Four carbon rod ends of a robot butterfly's right wing have to be joined to the arm that beats it. Take the root point as datum: x outboard, y forward, z up from the forewing's film. Angles are from x towards y.

Rods, all aimed at the root point:
- spar, 1.0 mm, at 32°, centre at z = −0.5
- leading edge, 0.8 mm, at 66°, z = −0.4
- hindwing loop, 0.8 mm, two ends at −27° and −107°, z = −0.6

The metal arm's blade is 3.2 high and 1.6 thick, centred at z = −4.9, and points along 25°. Its rear face passes under the root point and its tip lies 9 mm beyond. It has M1.6 threads 0.5 and 7.4 mm beyond the root point. The flap axis crosses the arm 9 mm inboard; the hub there is 6 mm across.

The wing must come off with a screwdriver from the front. A blocked wing puts 0.11 N m about the flap axis, nearly all through the spar. Twenty a year.

Rods at four angles over an arm at a fifth suggest a print, here in PETG. The upper part is a star of four fingers, 2.8 mm thick and 2.6 wide at their ends. The sockets are drilled in a jig, 7 mm deep and 0.1 over the rod for glue, with countersunk mouths.

Underneath, a block holds a pocket with 0.3 mm of play, so the print needn't fit the blade. Two screws from the front clamp its 1.1 mm front wall to the metal, and friction carries the reversing torque.

The spar decides the rest. The block reaches under the inner end of its socket. Towards the block the print takes over the rod's moment, and a section of 2.6 × 2.8 mm would see up to 110 / (2.6 × 2.8²/6) = 32 MPa in a blocked wing, close to the 35 or so that the print stands. So the finger widens inward, and a rib underneath, 2 mm deep at the block, runs out near the mouth.

The model, in FreeCAD:

```python
"""Right connector. Holds the four rod ends of one side; a pocket underneath is pushed over the servo arm, and two screws clamp its front wall to the blade."""

import math
import FreeCAD as App
import Part
from FreeCAD import Vector

HALF_V = 25  # each flap axis points this far outward towards the tail
M16_CLEAR = 1.7
LEAD_IN = 0.3
ARM_AT = 7.5  # the hub's inner face above the ears' underside
HUB_L = 4
ARM_L, ARM_W, ARM_T = 18, 3.2, 1.6
ROOT_SCREWS_AT = (9.5, 16.4)  # the pair clamps the connector to the blade and carries the reversing torque without play
ROOT_OUT, ROOT_BACK, ROOT_UP = 9, 11.5, 4.9  # the root point from the flap axis and the servo's ears
HIND_DROP = 0.2  # the hindwing's skin lies under the forewing's trailing edge
SPAR_D = 1
EDGE_D = 0.8
LOOP_D = 0.8
SPAR_ANGLE = 32
EDGE_ANGLE = 66
LOOP_ANGLE, LOOP_SPREAD = -67, 40  # the hindwing's middle line, and each leg from it
PLATE_TOP, PLATE_T = 0.9, 2.8
FINGER_W, FINGER_CORNER = 2.6, 0.4
EDGE_FINGER, SPAR_FINGER, LOOP_FINGER = 19, 16, 14
SOCKET_DEPTH, SOCKET_PLAY, SOCKET_MOUTH = 7, 0.1, 1.5
CROTCHES = [(7, 0.8), (8, 3), (4, 3), (2.5, 20)]  # distance and radius of the web after each finger
BLOCK_FROM, BLOCK_TO, BLOCK_WALL = 7.2, 19.4, 1.1  # the pocket's block along the arm
RIB_FROM, RIB_H = 10, 2  # a rib under the spar's finger leads the wing's moment into the block
POCKET_PLAY = 0.3
FINGERS = [  # direction, length, rod, height of the rod's middle
    (EDGE_ANGLE, EDGE_FINGER, EDGE_D, -EDGE_D / 2),
    (SPAR_ANGLE, SPAR_FINGER, SPAR_D, -SPAR_D / 2),
    (LOOP_ANGLE + LOOP_SPREAD, LOOP_FINGER, LOOP_D, -HIND_DROP - LOOP_D / 2),
    (LOOP_ANGLE - LOOP_SPREAD, LOOP_FINGER, LOOP_D, -HIND_DROP - LOOP_D / 2),
]
ROOT_SCREW_SEAT = ARM_AT + HUB_L - ARM_T - BLOCK_WALL  # the block's front face above the servo's ears


def polar(length, angle):
    return Vector(length * math.cos(math.radians(angle)), length * math.sin(math.radians(angle)), 0)


def arm_plane():
    """In the right wing's coordinates: on the flap axis at the servo's ears, x along the arm, z towards the tail."""
    turn = App.Placement(Vector(0, 0, 0), App.Rotation(Vector(0, 0, 1), HALF_V))
    return turn * App.Placement(Vector(-ROOT_OUT, ROOT_BACK, -ROOT_UP), App.Rotation(Vector(1, 0, 0), 90))


def rounded_polygon(corners):
    """A closed wire through (point, radius) corners."""
    arcs = []
    for i, (point, radius) in enumerate(corners):
        back = (corners[i - 1][0] - point).normalize()
        ahead = (corners[(i + 1) % len(corners)][0] - point).normalize()
        half = back.getAngle(ahead) / 2
        tangent = radius / math.tan(half)
        middle = (back + ahead).normalize() * (radius / math.sin(half) - radius)
        arcs.append((point + back * tangent, point + middle, point + ahead * tangent))
    edges = []
    for i, (start, middle, end) in enumerate(arcs):
        edges.append(Part.LineSegment(arcs[i - 1][2], start).toShape())
        edges.append(Part.Arc(start, middle, end).toShape())
    return Part.Wire(edges)


def connector_outline():
    """A star of four tapered fingers with round webs between them."""
    corners = []
    for (angle, length, *_), (following, *_), (distance, radius) in zip(FINGERS, FINGERS[1:] + FINGERS[:1], CROTCHES):
        for turn in (90, -90):
            corners.append((polar(length, angle) + polar(FINGER_W / 2, angle + turn), FINGER_CORNER))
        corners.append((polar(distance, angle - (angle - following) % 360 / 2), radius))
    return Part.Face(rounded_polygon(corners))


def socket_mouths():
    """For each rod: the middle of its socket's mouth, the direction facing out, and the socket's drill."""
    return [(polar(length, angle) + Vector(0, 0, z), polar(1, angle), rod + SOCKET_PLAY) for angle, length, rod, z in FINGERS]


front = arm_plane() * App.Placement(Vector(0, 0, ROOT_SCREW_SEAT), App.Rotation())
top, bottom = ROOT_UP + PLATE_TOP, -(ARM_W + POCKET_PLAY) / 2 - BLOCK_WALL
pocket_w, pocket_t = ARM_W + POCKET_PLAY, ARM_T + POCKET_PLAY
block_t = pocket_t + 2 * BLOCK_WALL

plate = connector_outline().extrude(Vector(0, 0, PLATE_T))
plate.translate(Vector(0, 0, PLATE_TOP - PLATE_T))

block = Part.Face(Part.makePolygon([
    Vector(BLOCK_FROM, bottom, 0),
    Vector(BLOCK_TO - BLOCK_WALL / 2, bottom, 0),
    Vector(BLOCK_TO, bottom + BLOCK_WALL / 2, 0),
    Vector(BLOCK_TO, top, 0),
    Vector(BLOCK_FROM, top, 0),
    Vector(BLOCK_FROM, bottom, 0),
])).extrude(Vector(0, 0, block_t))
block = block.transformed(front.toMatrix())

# rib
side = polar(FINGER_W / 2, SPAR_ANGLE - 90)
rib_points = [
    polar(r, SPAR_ANGLE) + Vector(0, 0, PLATE_TOP - PLATE_T + z) - side
    for r, z in ((RIB_FROM, 0), (RIB_FROM, -RIB_H), (SPAR_FINGER - FINGER_CORNER, 0))
]
rib = Part.Face(Part.makePolygon(rib_points + rib_points[:1])).extrude(side * 2)

connector = plate.multiFuse([block, rib]).removeSplitter()


def pocket_section(x, w, t):
    """A rectangle across the arm, centred on the pocket."""
    z = block_t / 2
    return Part.makePolygon([
        Vector(x, -w / 2, z - t / 2),
        Vector(x, w / 2, z - t / 2),
        Vector(x, w / 2, z + t / 2),
        Vector(x, -w / 2, z + t / 2),
        Vector(x, -w / 2, z - t / 2),
    ])


pocket = Part.makeBox(ARM_L - BLOCK_FROM, pocket_w, pocket_t, Vector(BLOCK_FROM, -pocket_w / 2, BLOCK_WALL))  # the arm's tip stops on its end
lead_depth = LEAD_IN + POCKET_PLAY
mouth_w, mouth_t = pocket_w + 2 * LEAD_IN, pocket_t + 2 * LEAD_IN
lead_in = Part.makeLoft([
    pocket_section(BLOCK_FROM, mouth_w, mouth_t),
    pocket_section(BLOCK_FROM + lead_depth, mouth_w - 2 * lead_depth, mouth_t - 2 * lead_depth),
], True, True)
screws = [Part.makeCylinder(M16_CLEAR / 2, block_t + 2, Vector(x, 0, -1)) for x in ROOT_SCREWS_AT]
for tool in [pocket, lead_in] + screws:
    connector = connector.cut(tool.transformed(front.toMatrix()))

for mouth, outward, drill in socket_mouths():
    connector = connector.cut(Part.makeCylinder(drill / 2, SOCKET_DEPTH, mouth, -outward))
    connector = connector.cut(Part.makeCone(SOCKET_MOUTH / 2, 0, SOCKET_MOUTH / 2, mouth, -outward))

result = connector
Part.show(result)
```
